- Takes the drive from a servo motor to a worm shaft. One design has to serve both axes of a rotary table.
- Pinions: module 1.25, 20 degrees, 18 mm wide, with 32 teeth at 57.5 mm between centres on one axis and 24 teeth at 52.5 mm on the other.
- Shaft: 13.98 mm in diameter and 13.5 mm long from its shoulder, with a 5 x 5 x 10 mm key. An M5 end screw with an 18 mm washer holds the gear.
- It turns in an 80 mm bore. When wear is reset, it moves up to 4 mm along the pinion.
- Motor torque is 3.18 N m at 3,000 rpm, in both directions.
- Play at the table's face may be 80 arc seconds, of which the worms use up to 46. The worm stages reduce by 48 and 36.
- Grease on one axis, oil on the other. 600 a year.

Both centre distances call for the same wheel: 60 teeth at module 1.25, with a pitch diameter of 75 mm. Its 77.5 mm tip diameter leaves 1.25 mm all round in the bore.

The 24-tooth pinion loads it most, with 3.18 / 0.015 = 212 N at the teeth. Over a 14 mm width that bends them to only about 30 MPa. The width comes from the shaft instead: 14 mm on a 13.5 mm seat lets the washer clamp the gear and not the shaft end. It is also 4 mm narrower than the pinion, so contact stays full after a shift.

The key sees more. 7.95 N m at a 7 mm radius is 1,140 N, or about 115 MPa on its short straight flank. That and the constant reversing favour 42CrMo4.

Teeth are hobbed 0.04 mm thin. With a pinion made the same way, 0.08 mm of play at the pitch circle becomes 9 and 12 arc seconds at the face. The body is a plain disc, so turning, broaching and hobbing give its whole form.

CAD program (CadQuery, mm):

```python
"""Spur gear."""

import math
import cadquery as cq

BACKLASH = 0.04
GEAR_MODULE = 1.25
GEAR_TEETH = 60
GEAR_W = 14
GEAR_BORE = 14
KEY_SIZE = (10, 5)
GEAR_KEYWAY = 2.3


def toothed(module, teeth):
    """Involute teeth of 20 degrees, one centred on +x."""
    pitch = module * teeth / 2
    base, root, tip = pitch * math.cos(math.radians(20)), pitch - 1.25 * module, pitch + module
    involute = lambda r: math.tan(angle := math.acos(min(base / r, 1))) - angle
    half = lambda r: math.degrees((math.pi * module / 2 - BACKLASH) / (2 * pitch) + involute(pitch) - involute(r))
    polar = lambda r, angle: (r * math.cos(math.radians(angle)), r * math.sin(math.radians(angle)))
    radii, step = [root + (tip - root) * k / 5 for k in range(6)], 360 / teeth
    outline = cq.Workplane("XY").moveTo(*polar(root, -half(root)))
    for at in (k * step for k in range(teeth)):
        outline = (
            outline.spline([polar(r, at - half(r)) for r in radii[1:]], includeCurrent=True)
            .threePointArc(polar(tip, at), polar(tip, at + half(tip)))
            .spline([polar(r, at + half(r)) for r in radii[-2::-1]], includeCurrent=True)
            .lineTo(*polar(root, at + step - half(root)))
        )
    return outline.close()


def keyed_bore(d, width, depth, length):
    bore = cq.Workplane("XY").circle(d / 2).extrude(length)
    keyway = cq.Workplane("XY").box(d / 2 + depth, width, length, centered=(False, True, False))
    return bore.union(keyway)


gear = (
    toothed(GEAR_MODULE, GEAR_TEETH)
    .extrude(GEAR_W)
    .cut(keyed_bore(GEAR_BORE, KEY_SIZE[1], GEAR_KEYWAY, GEAR_W))  # keyed hub 14
)

result = gear
```
